A rock drill's sled runs on an aluminium feed beam, 7,050 mm long, whose diamond-shaped rails need a hard skin that wet grit won't wear away or rust. Each rail's four faces stand at 45°, 15.6 mm from its axis; the crests above and below and the outer edge are cut flat 18.4 mm from the axis, and an 18 mm thick neck joins the rail to the beam. Plastic liners slide on the two outer faces at up to 900 mm/s, with 1.2 mm of room for the skin. It must be replaceable underground; 240 are used a year.

The room of 1.2 mm calls for thin sheet, and wet grit calls for stainless: I take 304, 1 mm thick. The section has two faces about 32 wide at a right angle, which cover the rail's outer sides, and a 10 mm lip at each end that folds round the crest onto the inner side. To go on, each lip has to spring out by about 3 mm. That takes 4.9 N per mm of length, 27 mm from the outer bend: 133 N mm on a section modulus of 1²/6, or 800 MPa. Annealed 304 yields at about 210 MPa; such a cover would stay bent open and sit loose. So I call for spring-hard 304 strip, cold-rolled to a yield strength of at least 900 MPa. Each lip then hooks behind the crest, so no screw head lies in the liners' way, and a worn cover can be pulled off and a new one pressed on.

The inside radii are 5, and the rail's flattened edges leave room for them. The faces clear the rail by 0.05. I make each cover in one length of 7,050, so the liners never cross a joint. At 240 a year that is 1,700 m of one constant section, which suits roll forming; a press brake would need to be as long as the beam. The rolls overbend each corner, as hard strip springs back.

The part in CadQuery (millimetres):

```python
"""Rail cover."""

import math
import cadquery as cq

BEAM_L = 7050
RAIL_TIP = 22
COVER_T, COVER_R, COVER_LIP, COVER_GAP = 1, 5, 10, 0.05  # the lips spring over the rail's crests

COVER_HALF = RAIL_TIP / math.sqrt(2) + COVER_GAP + COVER_T / 2


# spring-hard strip, cold-rolled to a yield strength of at least 900 MPa
def make_rail_cover():  # in one length, so that the liners cross no joint
    """The rail's axis is Z. The section is drawn turned by 45 degrees: the rail's outer edge lies towards +X and -Y."""
    outside = 2 * COVER_HALF + COVER_T
    inside = 2 * COVER_HALF - COVER_T
    bore = cq.Workplane("XY").rect(inside, inside).extrude(BEAM_L).edges("|Z").fillet(COVER_R)
    # the open corner between the two lips
    mouth = (
        cq.Workplane("XY")
        .box(2 * COVER_HALF, 2 * COVER_HALF, BEAM_L, centered=False)
        .translate((-COVER_HALF - COVER_LIP, COVER_LIP - COVER_HALF, 0))
    )
    return (
        cq.Workplane("XY")
        .rect(outside, outside)
        .extrude(BEAM_L)
        .edges("|Z")
        .fillet(COVER_R + COVER_T)
        .cut(bore)
        .cut(mouth)
    )


result = make_rail_cover()
```
